Outside air tries to push in the thin walls of a square vacuum chamber. Bars across its roof and floor hold them, as parts of two frames that run round the chamber.

- The wall is 3 mm thick and 306 mm wide outside, with outer corners of 33 mm radius.
- Each bar supports up to 96 mm of the chamber's depth: 0.101 x 96 = 9.7 N/mm, over 300 mm.
- Upright bars on the side walls meet its ends. They stand 25 mm out, and bending must pass round the corner from one to the next.
- A flat layer of insulation lies across the bars, 25 mm from the wall.
- Heaters begin 16.5 mm from the bar's middle line.
- The wall under the heaters may reach 210 °C, an estimate still to be tested.
- The bar is welded to stainless steel 304.
- Two on the roof and two on the floor make 4,800 a year.

Bars that merely ended at the corners would bend like simple beams, with 9.7 x 300² / 8 = 109 N m at mid-span. Joined into a stiff frame, the largest moment is about 9.7 x 300² / 12 = 73 N m. So the ends are mitred at 45°: the bar is 306 mm long at the wall and 356 mm at its outer face, and meets the uprights over its whole section.

The section is a 25 x 25 mm channel, 3 mm thick, standing on its toes. With the wall it forms a closed box. At the corners the wall curves away and the channel works alone. Its section modulus there is 830 mm³, so bending alone stresses it to 73,000 / 830 = 88 MPa.

The side walls, 275 mm high, also press along the bar with 9.7 x 275 / 2 = 1,330 N, or 6 MPa over its 207 mm². That makes 94 MPa, while 304 at 200 °C is sure to bear about 127 MPa before it yields. A 2 mm channel, with 570 mm³ and 142 mm², would see 73,000 / 570 + 1,330 / 142 = 137 MPa, and be overloaded by 8% at the corners. The uprights take the same moment there, so their designer is asked to make them 3 mm thick too, within the same 25 x 25 mm.

The 25 mm height brings it level with the insulation that lies across it. Its sides stand 4 mm clear of the heaters.

It is sawn from 304 channel, which grows with heat as the wall does. Sawing needs no tooling, and the mitres come from two angled cuts.

CAD program (build123d, mm):

```python
"""Long frame stiffener. Mitred, so that the welded frame carries the bending round the chamber's corners."""

from build123d import *

CHAMBER_W = 300
WALL_T = 3
OUTER_W = CHAMBER_W + 2 * WALL_T
RIB = 25
RIB_T = 3


def section(points, plane=Plane.XZ):
    """A closed outline; here the bar's side view, x along the bar and z out from the wall."""
    with BuildSketch(plane) as outline:
        with BuildLine():
            Polyline(*points, close=True)
        make_face()
    return outline.sketch


span = OUTER_W
lean = RIB

half = span / 2
with BuildPart() as bar:
    with BuildSketch(Plane.YZ):
        Rectangle(RIB, RIB, align=(Align.CENTER, Align.MIN))
        Rectangle(RIB - 2 * RIB_T, RIB - RIB_T, align=(Align.CENTER, Align.MIN), mode=Mode.SUBTRACT)
    extrude(amount=span, both=True)
    extrude(section([(-half, 0), (half, 0), (half + lean, RIB), (-half - lean, RIB)]), amount=RIB, both=True, mode=Mode.INTERSECT)

result = bar.part
```
